Joints of a robot hand are driven on one side and need a plain pivot on the other. The pivot sits in a 5 mm hole in an aluminium side plate, 2 thick at the thinnest, and turns with it. It runs in a ball bearing of 6 x 10 x 2.5 in the drive's back, whose face is 0.3 from the plate. The plate is fitted last, so the pivot must slide into the bearing by hand. It carries up to 200 N across its axis, back and forth over less than a turn. Each hand has ten such joints, which makes 300 a year.

One side must stay put and the other must slide, so the pin has two seats: 5.02 to press into the plate and 5.99 to slip into the bearing.

Between them a collar, 7 across and 0.2 thick, stops the pin at the plate's face. It leaves 0.1 to the bearing, so it never clamps it. The pin is 4.7 long in all: 2 in the plate, the collar, 0.1 across the gap, and 2.4 in the bearing. Both ends are bevelled to start straight.

I turn it from free-cutting steel, with both seats in one chucking, so that they share an axis, and then black it. A 3.2 hole runs right through. At the collar 200 N acts 0.3 + 1.25 = 1.55 away, and the remaining ring has about 10.4 mm³. That gives 30 MPa, which needs no hardened pin. The plate's hole sees 200 / (5 x 2) = 20 MPa on average. The load also tilts the pin, which adds up to 6 x 200 x 2.55 / (5 x 2²) = 153 MPa at the hole's edges, less what the collar takes.

CAD program (CadQuery, mm):

```python
"""Idler pin."""

import cadquery as cq

LEAD_IN = 0.3  # bevel at the bearing end
PRESS = 0.02
SEAT_PRESS = 0.01
REBATE_Z = 14.5
PAD_Z = 16.5
PLATE = PAD_Z - REBATE_Z  # thickness of the side plate
IDLER_BORE = 6
IDLER_BEARING_W = 2.5
SLIDING_PIN_D = IDLER_BORE - SEAT_PRESS
IDLER_D, IDLER_HOLE_D, IDLER_COLLAR_D, IDLER_COLLAR = 5, 3.2, 7, 0.2
IDLER_L = PLATE + IDLER_COLLAR + IDLER_BEARING_W


def turned(*profile):
    """A turned piece, from the (diameter, z) points of its half section."""
    return (
        cq.Workplane("XZ")
        .polyline([(d / 2, z) for d, z in profile])
        .close()
        .revolve(360, (0, 0), (0, 1))
    )


IDLER_PROFILE = [(IDLER_HOLE_D, 0), (IDLER_D + PRESS - 0.4, 0), (IDLER_D + PRESS, 0.2), (IDLER_D + PRESS, PLATE), (IDLER_COLLAR_D, PLATE), (IDLER_COLLAR_D, PLATE + IDLER_COLLAR),
                 (SLIDING_PIN_D, PLATE + IDLER_COLLAR), (SLIDING_PIN_D, IDLER_L - LEAD_IN), (SLIDING_PIN_D - 2 * LEAD_IN, IDLER_L), (IDLER_HOLE_D, IDLER_L)]

result = turned(*IDLER_PROFILE)
```
